Two wheel legs rock on each end of a plain 4.0 mm plastic shaft that runs across a toy rover. Something has to keep them from sliding off. The shaft stands 6.4 mm out of the last leg's face and has a 0.5 mm chamfer at its end. The leg's hole has a 5.0 mm recess, so the part must bear outside that, and the leg must still swing freely. A wheel's tread runs 9.5 mm from the shaft's axis. A child of 6 fits the part with bare fingers and can pull it off again. It sees only light sideways pushes, indoors. There is one at each end: 200,000 a year.

The shaft is smooth, with no groove to catch in, so the collar holds by squeezing. TPE stretches enough for small hands: the bore is 3.8 mm on a 4.0 mm shaft, and a 0.4 mm chamfer at each mouth leads the shaft in.

The outside is 8.5 mm. That covers the leg's 5 mm recess with a broad ring and stays more than 5 mm from the tread. The length of 6 mm uses nearly all of the free shaft end and leaves a little play beside the leg.

The collar is injection moulded, drawn along its axis and parted round the middle, from where the outside falls by 0.05 mm to each end. Both ends are alike, so it can't be fitted the wrong way round.

CAD program (CadQuery, mm):

```python
"""Shaft collar. Soft; it is pushed onto the shaft by hand, and keeps the rocker on."""

import cadquery as cq

PLAY = 0.05  # the outside's radius falls this far from the middle to each end
HOLE_D = 4.2
RECESS_D = 5.0
LEAD_IN = (RECESS_D - HOLE_D) / 2
SHAFT_COLLAR_D, SHAFT_COLLAR_L, SHAFT_COLLAR_BORE = 8.5, 6.0, 3.8

bore, radius, half = SHAFT_COLLAR_BORE / 2, SHAFT_COLLAR_D / 2, SHAFT_COLLAR_L / 2
wall = (
    cq.Sketch()
    .polygon(
        [
            (bore, -half),
            (radius - PLAY, -half),
            (radius, 0),
            (radius - PLAY, half),
            (bore, half),
            (bore, -half),
        ]
    )
    .vertices(">Y or <Y")
    .chamfer(LEAD_IN)
)
ring = cq.Workplane("XZ").placeSketch(wall).revolve(360, (0, 0, 0), (0, 1, 0))

result = ring
```
